A robot's forearm tube has to join the first wrist joint, and this piece goes between them. Zero is the end face of the joint's collar; the tube lies on the plus side.

The collar has a 66 mm bore, is 72 mm outside and 8 mm long. At -8 mm the bore narrows to 62 mm, and the piece seats on this step. Eight radial M3 countersunk screws pass through it at -4 mm, evenly spaced, the first 22.5° from a reference line along the arm's side. A rubber ring lies over collar and seam on a 72 mm diameter, and reaches to +2.7 mm.

The tube is 75 mm outside and starts at +4 mm. Its end is bored to 70 mm for 26 mm, with a notch 3 mm wide and 5 mm long on the reference line, which must set the joint's angle. Wires pass through the middle.

Allow for 35 N m of bending and 20 N m of torsion. The seam is sealed to IP54. Quantity: 5,000 a year.

Both fits, to collar and to tube, must share one axis, and the piece is round. It is turned from thick 6061-T6 tube, which wastes less than bar, and the screw holes are tapped in a jig.

The tube is too thin to thread, so it is bonded. A sleeve 69.9 mm across and 25 mm long leaves 0.05 mm for adhesive all round. Bending loads the bond with about 35,000/(π x 35² x 25) = 0.4 MPa, which is low. A 3 mm dowel hole at +7 mm takes a pin that stands in the tube's notch and sets the angle while the adhesive cures.

On the other side a 65.96 mm spigot slides into the collar. Its wall is 5.5 mm, for the M3 threads; bending puts about 2 x 35/(8 x 0.033) = 265 N on the worst screw.

Between the two, the outside is 72 mm up to 2.9 mm for the rubber ring, then 75 mm, flush with the tube. The middle stays open to 55 mm for the wires.

CAD program (build123d, mm):

```python
"""Forearm wrist end."""

from build123d import *

LEAD_IN = 0.5
SLIP = 0.04  # taken off a spigot
BOND = 0.05  # taken off a bonded seat
TIGHT = 0.02  # taken off the reamed hole of a pressed pin
COLLAR, COLLAR_R, SPIGOT_R, SEAM_SCREWS = 8, 36, 33, 8
SEAM_GAP = 0.5  # with TRACK, how far the rubber ring's seat reaches past the collar
TRACK = 2.4
FORE_R = 37.5
FORE_SEAT_R = 35
FORE_LAP = 25
WRIST_LAND = 4
LINK_DOWEL = 3
LINK_DOWEL_LENGTH = 6
LINK_DOWEL_Z = 3
DOWN = (Align.CENTER, Align.CENTER, Align.MAX)
ALONG_X = Rot(0, 90, 0)


def C(size=LEAD_IN):
    """Marks a corner of an outline as chamfered."""
    return lambda corner: chamfer(corner, size)


def R(size):
    """Marks a corner of an outline as rounded."""
    return lambda corner: fillet(corner, size)


def outline(*points, plane=Plane.XZ):
    """A sketch through points (u, v), each with an optional C() or R(); on XZ it is a half section (r, z)."""
    with BuildSketch(plane) as sketch:
        with BuildLine():
            Polyline([p[:2] for p in points], close=True)
        make_face()
        for u, v, treat in (p for p in points if len(p) == 3):
            treat(sketch.vertices().sort_by_distance((u, v, 0))[0])
    return sketch.sketch


def drill(d, depth):
    Cylinder(d / 2, depth, align=DOWN, mode=Mode.SUBTRACT)


def radial(r, z, count):
    """Places round a cylinder, looking outward."""
    return [Rot(0, 0, (k + 0.5) * 360 / count) * Pos(r, 0, z) * ALONG_X for k in range(count)]


def dowel_seat(seat, shoulder, angle):
    return Rot(0, 0, angle) * Pos(seat, 0, shoulder + LINK_DOWEL_Z) * ALONG_X


WRIST_DOWEL = dowel_seat(FORE_SEAT_R, WRIST_LAND, 0)


def forearm_end_section(spigot, land, rim):
    """z = 0 is the collar's end face; the spigot lies below it, the tube above. The spigot's nose seats in the collar, and the shoulder stays 0.2 clear."""
    seat, end = FORE_SEAT_R - BOND, land + FORE_LAP
    flare = [(rim, 0.2), (rim, 2.5, R(1.5)), (FORE_R, land - 4, R(8))] if rim > FORE_R else [(rim, 0.2), (rim, SEAM_GAP + TRACK), (FORE_R, SEAM_GAP + TRACK, C(0.3))]
    return outline((spigot - 5.5, -COLLAR, C()), (spigot - SLIP / 2, -COLLAR, C()), (spigot - SLIP / 2, 0.2), *flare, (FORE_R, land), (seat, land), (seat, end, C(1)),
                   (FORE_SEAT_R - 3, end, C()), (FORE_SEAT_R - 3, 6), (spigot - 5.5, 1))


def wrist_end_section():
    return forearm_end_section(SPIGOT_R, WRIST_LAND, COLLAR_R)


half_section = wrist_end_section()
spigot = SPIGOT_R
screws = SEAM_SCREWS
dowel = WRIST_DOWEL

with BuildPart() as end:
    revolve(half_section)
    with Locations(*radial(spigot, -COLLAR / 2, screws)):
        drill(3, 7)
    with Locations(dowel):
        drill(LINK_DOWEL - TIGHT, LINK_DOWEL_LENGTH)

result = end.part
```
